- The visible front of a camera pod: a dark, smooth surface round the lenses.
- Datum: centre of a shallow recess in the pod's aluminium front frame. The recess has round ends, 549.2 x 57.2 mm, and is 2 mm deep.
- Must leave free:
  - three optical openings, 38 mm across, at x = −215, 0 and 215
  - a status lamp 70 x 16 mm at x = −94, with 4 mm corners
  - four screw heads 5.7 mm across at (±158, ±16), which must come out without disturbing this piece
- Lenses have their own glass, so nobody looks through this part.
- It carries no load. The frame may run 20 K above or below the temperature at assembly.
- 200 a year.

Only looks and fit matter, so dark glossy acrylic sheet serves: its surface is finished as bought. Laser cutting gives every opening in one pass without a tool.

The sheet is 1.5 mm thick. In the 2 mm recess this leaves 0.5 mm for adhesive foam tape and brings the pane flush.

Acrylic grows about 47 × 10⁻⁶ per kelvin more than aluminium. Over 548 mm and 20 K that is 0.5 mm. The pane is 548 x 56 mm, with 0.6 mm free all round, so it has 1.2 mm in its length.

Optical openings are 40 mm, which keeps the pane's edge 1 mm outside the 38 mm apertures. The lamp has 0.5 mm all round. Holes of 7.5 mm pass the screw heads, so the frame comes off with the pane still stuck to it.

The model, in build123d:

```python
"""Front pane."""

from build123d import *

def pairs(*spots):
    return [(side * x, y) for x, y in spots for side in SIDES]


SIDES = (1, -1)
PANE = (548, 56)
PANE_T = 1.5
BASELINE, APERTURE, LAMP, LAMP_X = 430, 38, (70, 16), -94
WINDOW_X = (-BASELINE / 2, 0, BASELINE / 2)
FACE_SCREWS = pairs((158, 16), (158, -16))


def pane_sketch():
    with BuildSketch() as pane:
        SlotOverall(*PANE)
        with Locations([(x, 0) for x in WINDOW_X]):
            Circle(APERTURE / 2 + 1, mode=Mode.SUBTRACT)
        with Locations(FACE_SCREWS):
            Circle(7.5 / 2, mode=Mode.SUBTRACT)
        with Locations((LAMP_X, 0)):
            RectangleRounded(LAMP[0] + 1, LAMP[1] + 1, 4, mode=Mode.SUBTRACT)
    return pane.sketch


with BuildPart() as pane:
    extrude(pane_sketch(), PANE_T)

result = pane.part
```
